The output stage of a robot joint needs three planet gears, so 15,000 a year. Each runs on a hardened 5 mm h5 pin, 15 mm from the joint's axis, between a sun of 36 teeth and a fixed ring of 84, both module 0.5 and 20°. Allow 0.04 mm of backlash a mesh; the sun and ring each have their half.

The faces on either side are aluminium, 8.8 mm apart, so allow for something hard to run on. Of the space, the ring's teeth cover all but the last 1.2 mm at the front.

Each mesh loads the gear with 382 N at worst, and the pin with 764 N. The gear turns on its pin at up to 1,810 rpm and reverses all the time, in grease. Choose the bearing too, from stock if you can.

The sun and the 15 mm centre distance settle the teeth: 2 x 15 / 0.5 - 36 = 24, with a 13 mm tip circle.

A stock needle cage of 5 x 8 x 8 carries the 764 N and leaves a rim 1.4 mm thick under the tooth roots. A hardened 0.3 mm washer at each end protects the aluminium. That leaves 8.2 mm, so the gear is 8 mm wide with 0.2 mm of end play. Some 7.2 mm of it meets the ring, where the root sees 382 / (7.2 x 0.5 x 0.34) = 312 MPa, first one way and then the other.

The needles run directly in the bore and the teeth reverse, so the gear is 16MnCr5: turned, hobbed, case-hardened, then ground to 8.01 mm in the bore and on both faces. Chamfers of 0.15 mm at the tips and 0.2 at the bore keep hard edges from chipping.

The part in CadQuery (millimetres):

```python
"""Second planet."""

from math import acos, cos, degrees, dist, pi, radians, sin, tan
import cadquery as cq

MODULE, PRESSURE_ANGLE, BACKLASH = 0.5, 20, 0.04
PLANET2_TEETH = 24
PLANET2_W = 8
NEEDLES2_D = 8
NEEDLE_PLAY = 0.01
PLANET2_BORE = NEEDLES2_D + NEEDLE_PLAY
TOOTH_EDGE = 0.15


def polar(r, angle):
    return r * cos(radians(angle)), r * sin(radians(angle))


def chamfered(profile):
    """The profile as (radius, z) points, each chamfer as two."""
    corners, points = [(c[0] / 2, c[1]) for c in profile], []
    for k, here in enumerate(corners):
        if len(profile[k]) == 2:
            points.append(here)
            continue
        for other in (corners[k - 1], corners[(k + 1) % len(corners)]):
            share = profile[k][2] / dist(here, other)
            points.append(tuple(a + (b - a) * share for a, b in zip(here, other)))
    return points


def section(profile):
    """Half section of a turned piece, ready to revolve about z."""
    return cq.Workplane("XZ").polyline(chamfered(profile)).close()


def tip_d(teeth):
    return MODULE * (teeth + 2)


def tooth_points(teeth, thicker, addendum, steps=2):
    """Each tooth's two flanks, counter-clockwise from foot to foot; the first tooth lies on +x."""
    pitch = MODULE * teeth / 2
    base, foot, tip = pitch * cos(radians(PRESSURE_ANGLE)), pitch - 1.05 * MODULE, pitch + addendum * MODULE

    def involute(r):
        roll = acos(min(base / r, 1))
        return tan(roll) - roll

    start = max(base, foot)
    radii = [foot] * (foot < base) + [start + (tip - start) * k / steps for k in range(steps + 1)]
    flank = [(r, degrees((pi * MODULE / 2 + thicker) / (2 * pitch) + involute(pitch) - involute(r))) for r in radii]
    return [([polar(r, k * 360 / teeth - a) for r, a in flank], [polar(r, k * 360 / teeth + a) for r, a in flank[::-1]]) for k in range(teeth)]


def gear(teeth, thicker=-BACKLASH / 2, addendum=1, dedendum=1.25):
    """Outline of an involute spur gear with round roots."""
    flanks = tooth_points(teeth, thicker, addendum)
    outline = cq.Workplane("XY").moveTo(*flanks[0][0][0])
    for k, (up, down) in enumerate(flanks):
        if len(up) > 3:
            outline = outline.lineTo(*up[1])
        outline = (
            outline.threePointArc(up[-2], up[-1])
            .threePointArc(polar(MODULE * (teeth / 2 + addendum), k * 360 / teeth), down[0])
            .threePointArc(down[1], down[2])
        )
        if len(down) > 3:
            outline = outline.lineTo(*down[-1])
        root = polar(MODULE * (teeth / 2 - dedendum), (k + 0.5) * 360 / teeth)
        outline = outline.threePointArc(root, flanks[(k + 1) % teeth][0][0])
    return outline.close()


def planet_blank(teeth, bore, width):
    return [(bore, 0, 0.2), (tip_d(teeth), 0, TOOTH_EDGE), (tip_d(teeth), width, TOOTH_EDGE), (bore, width, 0.2)]


PLANET2 = planet_blank(PLANET2_TEETH, PLANET2_BORE, PLANET2_W)

toothed = gear(PLANET2_TEETH, addendum=1.1).extrude(PLANET2_W)
result = section(PLANET2).revolve(360, (0, 0, 0), (0, 1, 0)).intersect(toothed)
```
